Under an aircraft's battery cage, a 1.5 mm floor plate and a 2 mm payload plate lie 5 mm apart. Posts fill that gap at the ends, but leave 166 mm empty between them. At mid-length an M3 screw passes through both plates, 63.5 mm from the centreline, and clamps with about 1 kN. Something must fill the gap there so that the plates stay flat. The payload plate offers a strip from 54 to 82.5 mm from the centreline, and the lower edge of a side wall ends flush with its outer edge, at the floor plate's underside. Two per aircraft make 600 a year, for outdoor use.

Without a solid piece here, the screw would draw two thin plates together across 5 mm. A flat block of exactly that thickness is enough, so I laser-cut it from 5 mm 6061 sheet, whose own faces set the height.

It measures 23.5 x 26 mm and reaches the payload plate's outer edge, so it also fills the gap under the middle of the side wall. Even if the floor plate covers only half of it, some 300 mm2, the clamp makes under 4 MPa.

The 3.4 mm hole lies 4.5 mm from the inner edge, where the screw passes. It is drilled, and the block is then tumbled and anodised. The hole is in the middle of the length, so the same piece turned round serves the other side.

CAD program (FreeCAD, mm):

```python
"""Packer."""

import FreeCAD as App
import Part
from FreeCAD import Vector

SHEET = 1.5
CLEAR = {2: 2.2, 3: 3.4, 4: 4.5}
POST_OUT = 81
POST_FOOT_IN = 59
POST_FOOT_H = 5
CAGE_X = POST_OUT + SHEET
RAIL_X = 63.5
PACKER_L = 26


def make_packer():
    packer = Part.makeBox(CAGE_X - POST_FOOT_IN, PACKER_L, POST_FOOT_H,
                          Vector(POST_FOOT_IN, -PACKER_L / 2, 0))
    uprights = [e for e in packer.Edges if e.BoundBox.ZLength > POST_FOOT_H / 2]
    packer = packer.makeFillet(1, uprights)
    hole = Part.makeCylinder(CLEAR[3] / 2, POST_FOOT_H + 2, Vector(RAIL_X, 0, -1))
    return packer.cut(hole)


result = make_packer()
Part.show(result)
```
